- Shows a hospital robot's ratings and serial number for the life of the machine.
- Place: the rear of a painted ABS cover, on the centreline, in the 68 mm high band between a removable cover below and a body joint above.
- The surface there is round, with a radius of 202.7 mm near the bottom of the band's middle part and 200.6 mm some 40 mm higher. It leans inward about 3° and is hollow by about 0.25 mm over that height.
- No holes may be made in the cover.
- It is wiped every day with disinfectant and stands in ultraviolet light; a cloth must not catch on it.
- One per robot, 150 a year.

Daily wiping and ultraviolet light would age a printed film, so the plate is aluminium, anodised grey. With no holes allowed it is bonded, and it must therefore lie close without being forced.

It is 63 mm wide and 40 mm high, which leaves space above and below in the 68 mm band. Rolled to an inner radius of 203.7 mm, it stands off by less than 0.05 mm at its ends, even where the cover is narrowest. The glue takes that up, and the 0.25 mm hollow too, so a plain cylinder serves on a slightly tapering surface.

Sheet of 0.61 mm is thin enough not to hold a cloth, and the corners have a 3 mm radius for the same reason. The blank is laser-cut and rolled, then tumbled to take off its sharp edges before anodising.

Cutting, rolling and anodising leave the plate blank, so the ratings and the serial number are then laser-marked into the grey anodising, before the plate is bonded; printed ink would wear as a film does. The characters are at least 2 mm high. At that height and a pitch of 3.5 mm, nine lines take 30 mm of the plate's 40 mm.

CAD program (CadQuery, mm):

```python
"""Rating plate.

Built upright about the axis of its own curve, with its lower edge at z = 0 and its face toward +x, the robot's rear.
The heights below are above the floor: on the cover its lower edge is at 300, and it leans inward about 3 degrees.
The ratings and the serial number are laser-marked into the anodising of its face, in characters at least 2 high; they aren't modelled.
"""

import math
import cadquery as cq

BASE_R, BODY_R = 250, 200
SHOULDER_Z = 165
BODY_Z = 353
SHOULDER_LINE = [(BASE_R, SHOULDER_Z, 0), (248.2, 204, 70), (203.3, 278, 120), (BODY_R, BODY_Z, 0)]
LABEL_Z0 = 300
LABEL_Z1 = 340
LABEL_W = 63
LABEL_SHEET = 0.61


def arc_of(length, radius):
    return math.degrees(length / radius)


def radius_at(corners, z):
    """The wall's radius at height z, on the fillet of the middle one of three corners (radius, height, fillet)."""
    (r0, z0, _), (r1, z1, fillet), (r2, z2, _) = corners
    lean0 = math.atan2(r0 - r1, z1 - z0)
    lean1 = math.atan2(r1 - r2, z2 - z1)
    tangent = fillet * math.tan((lean0 - lean1) / 2)
    centre_r = r1 - tangent * math.sin(lean1) + fillet * math.cos(lean1)
    centre_z = z1 + tangent * math.cos(lean1) + fillet * math.sin(lean1)
    return centre_r - math.sqrt(fillet**2 - (z - centre_z) ** 2)


def curved_plate(r0, r1, z0, z1, arc, corner=0.0):
    """A piece of a round wall about +x, with radial edges."""
    plate = (
        cq.Workplane("XZ")
        .moveTo(r0, z0)
        .lineTo(r1, z0)
        .lineTo(r1, z1)
        .lineTo(r0, z1)
        .close()
        .revolve(arc, (0, 0, 0), (0, 1, 0))
        .rotate((0, 0, 0), (0, 0, 1), -arc / 2)
    )
    if corner:
        plate = plate.edges("%LINE and (not |Z)").fillet(corner)
    return plate


LABEL_R = radius_at(SHOULDER_LINE[1:], LABEL_Z0) + 1


def make_rating_plate():
    return curved_plate(LABEL_R, LABEL_R + LABEL_SHEET, 0, LABEL_Z1 - LABEL_Z0, arc_of(LABEL_W, LABEL_R), 3)


result = make_rating_plate()
```
